We need a lid over the screw and guides of a linear slide, to keep dropped screws and dust out. Heights count from the slide's mounting face, and widths from its centre line.

It rests on a block at each end, both at height 69 mm, and is held by M4 screws at ±25 mm. The wider block has shoulders at height 60.3; above them it reaches out to ±43.5 mm, and from height 66.8 it narrows to ±35 mm at the top. The screw pairs are 787 mm apart, each 8 mm inside the end pieces, which stand 803 mm apart.

A carriage runs underneath. It reaches height 69 within 7 mm of the centre line and 67 out to 31 mm, then falls to 55.5 at 40 mm. Its two ears rise past the lid, with inner faces at ±56 mm, and carry a load plate at height 78. For greasing, the lid must draw out lengthwise under that plate, once the end piece at the front, a plastic cap, is off.

It carries no load but its own weight and light knocks. Make 1,200 a year.

The lid has to slide out lengthwise between the ears, so it keeps one section from end to end. That makes it an extrusion, in 6063-T6, sawn to 802 mm for 0.5 mm of play at each end.

It is 109 mm wide, 1.5 mm clear of each ear, and its top at height 73 stays 5 mm under the load plate. The middle is 2.5 mm thick, with its underside 1.5 mm above the carriage's ridge. Beside it, two strips 4 mm thick rest on the end blocks and take the screws. Their counterbores are 2.8 mm deep, so low-head M4 screws end flush and nothing catches on the load plate.

The span between screws is 787 mm, and a flat sheet would sag. The sides therefore slope down to height 60.7, and their lips turn inward to stiffen them. That leaves 0.4 mm above the wider end block's shoulders.

The lid shields the screw and guides from above only. The slide's side walls end at height 47, with inner faces at ±59.5 mm, so a slot stays open along each side for the carriage, 5 mm wide seen from above but 13.7 mm high seen from the side. Dust and screws, even an M6 with its 10 mm head, can still get in there. The lid can't close it, as the ears pass through. To keep screws and dust out there too, the machine around the slide must shield both slots. Such shields lie outside this brief, so the lead engineer has to choose: have them added to the machine, or accept the open slots. The shields are the better choice, as a screw that lands beside a rail can jam the carriage.

The model, in CadQuery:

```python
"""Top cover."""

import math
import cadquery as cq

CLEAR = {3: 3.4, 4: 4.5, 5: 5.5, 6: 6.6}
TOP_H = 73
COVER_L, COVER_HALF, COVER_LIP_H, COVER_WALL = 802, 54.5, 60.7, 2.5
COVER_GAP = 0.5  # play at each sawn end
CROWN_HALF, CROWN_STEP, CROWN_GROOVE, EAVE_IN, EAVE_OUT = 32.5, 0.5, 0.9, 35.5, (51.5, 68.8)
COVER_SEAT_H, COVER_RETURN = 69, 47  # the lips turn in to stiffen the span
COVER_SCREW_END = 7.5
COVER_SCREW_Y = 25
COVER_SINK_D = 8
COVER_SINK = 2.8
PLATE_T = 12


def rows(xs, y):
    return [(x, side * y) for side in (-1, 1) for x in xs]


def whole(half):
    """A symmetric outline from its right half; a corner is (across, height) or (across, height, radius)."""
    return [*half, *[(-p[0], *p[1:]) for p in reversed(half)]]


COVER_SECTION = whole([
    (18.5, TOP_H - COVER_WALL), (20, COVER_SEAT_H), (30, COVER_SEAT_H), (31, 70), (35, 70), (50.2, 66.6, 1), (52.2, 64.6, 1),
    (52.2, COVER_LIP_H + COVER_WALL, 0.5), (COVER_RETURN, COVER_LIP_H + COVER_WALL, 0.5), (COVER_RETURN, COVER_LIP_H, 0.5),
    (COVER_HALF, COVER_LIP_H, 0.5), (COVER_HALF, 64.8, 2), EAVE_OUT, (EAVE_IN, TOP_H - CROWN_STEP),
    (EAVE_IN - 0.3, TOP_H - CROWN_GROOVE), (CROWN_HALF + 0.3, TOP_H - CROWN_GROOVE), (CROWN_HALF, TOP_H)])
COVER_X = PLATE_T - COVER_GAP
COVER_SCREW_X = (COVER_X - COVER_SCREW_END, COVER_X - COVER_L + COVER_SCREW_END)


def profile(corners, length):
    """A bar along x through corners, rounded where they give a radius."""
    bar = cq.Workplane("YZ").polyline([p[:2] for p in corners]).close().extrude(length)
    for radius in sorted({p[2] for p in corners if len(p) > 2}):
        spots = [p[:2] for p in corners if p[2:] == (radius,)]
        bar = (
            bar.edges("|X")
            .filter(lambda e: any(math.dist((e.Center().y, e.Center().z), s) < 1e-4 for s in spots))
            .fillet(radius)
        )
    return bar


cover = (
    profile(COVER_SECTION, -COVER_L)
    .faces(">Z")
    .workplane(origin=(0, 0, TOP_H))
    .pushPoints(rows([x - COVER_X for x in COVER_SCREW_X], COVER_SCREW_Y))
    .cboreHole(CLEAR[4], COVER_SINK_D, COVER_SINK)
)

result = cover
```
